- The rail on which one side of a 630 g toy drone lands.
- Datum: middle of the rail, x along it.
- Held in the middle by a fitting 28 mm long, whose ribbed bore grips 8 mm diameter. A 1.7 mm screw enters across the rail at x = 0.
- Two foam bumpers, 22 mm long, are stretched on with centres at x = ±79. They touch the ground.
- End caps with 8.15 mm bores, 10 mm deep, butt against the bumpers' outer faces.
- Hard landing: 31 N on one rail, shared by its two bumpers.
- Weight counts: every gram costs flight time.
- Grass, damp, paving.
- 60,000 a year.

The bumpers end at x = ±90 and the caps take another 10 mm, so the rail is 200 mm long. The sockets fix its diameter at 8 mm. What remains open is material and wall.

Aluminium tube with a 0.4 mm wall has a section modulus of 17.3 mm³. Each bumper carries 15.5 N, 65 mm outside the fitting: 1.0 N m, or 58 MPa, which 6063-T6 bears easily. The tube weighs 5.2 g; a solid bar would weigh 27 g.

It is drawn tube sawn to length, with one 1.9 mm hole drilled through the middle for the screw. The hole lies inside the fitting, which shares the load there. The ends stay plain, because caps cover them.

The part in CadQuery (millimetres):

```python
"""Skid."""

import cadquery as cq

SMALL_CLEAR = 1.9
TUBE_D, TUBE_WALL = 8, 0.4
SKID_LENGTH = 200


skid = (
    cq.Workplane("YZ")
    .workplane(offset=-SKID_LENGTH / 2)
    .circle(TUBE_D / 2)
    .circle(TUBE_D / 2 - TUBE_WALL)
    .extrude(SKID_LENGTH)
)
rod = (
    cq.Workplane("XZ")
    .workplane(offset=-TUBE_D)
    .circle(SMALL_CLEAR / 2)
    .extrude(2 * TUBE_D)
)

result = skid.cut(rod)
```
